- Two cables of a furnace's safety circuit cross from its left stand to a terminal box on the right one. This part leads and protects them on the way.
- The cables are 5.5 and 5.7 mm across. They are drawn in by their cut ends, so no plug has to pass.
- A steel splash plate spans the 1480 mm between the stands. The part runs level along its rear, with its axis 963 mm above the pit's floor.
- On the left, one cable comes through the stand at the same height, 59 mm behind the part's axis. The other comes down the stand's face.
- On the right, both turn upward into the box, whose entries are 45 mm from the stand and 127 mm above the part's axis.
- Push-in silicone bushes, made for a 16 mm bore and 13 mm inside, protect the cables at both mouths.
- Sparks, dust and heat from pouring.
- One a furnace, 60 a year.

A plain length of steel pipe does this job: it keeps sparks off the cables and can be welded straight to the splash plate.

- It is sawn from S235 pipe, 21.3 × 2.6 mm, and painted with the frame. The bore is 16.1 mm, which suits the bushes.
- Through a bush's 13 mm opening, the two cables fill (5.5² + 5.7²) / 13² = 37%, so the second can still be drawn past the first.
- The length is 1100 mm, centred between the stands, which leaves 190 mm free at each end. On the left, the cable through the stand needs that length to move 59 mm sideways in a gentle bend. On the right, both cables turn upward there into the box. A pipe from stand to stand would leave them no room to turn.
- It has no bends, so the cables pull through easily.

The model, in CadQuery:

```python
"""Cross conduit."""

import cadquery as cq

CONDUIT = (21.3, 2.6)
CONDUITS = {"Cross conduit": 1100}

length = CONDUITS["Cross conduit"]

outside, wall = CONDUIT
result = cq.Workplane("XY").circle(outside / 2).circle(outside / 2 - wall).extrude(length)
```
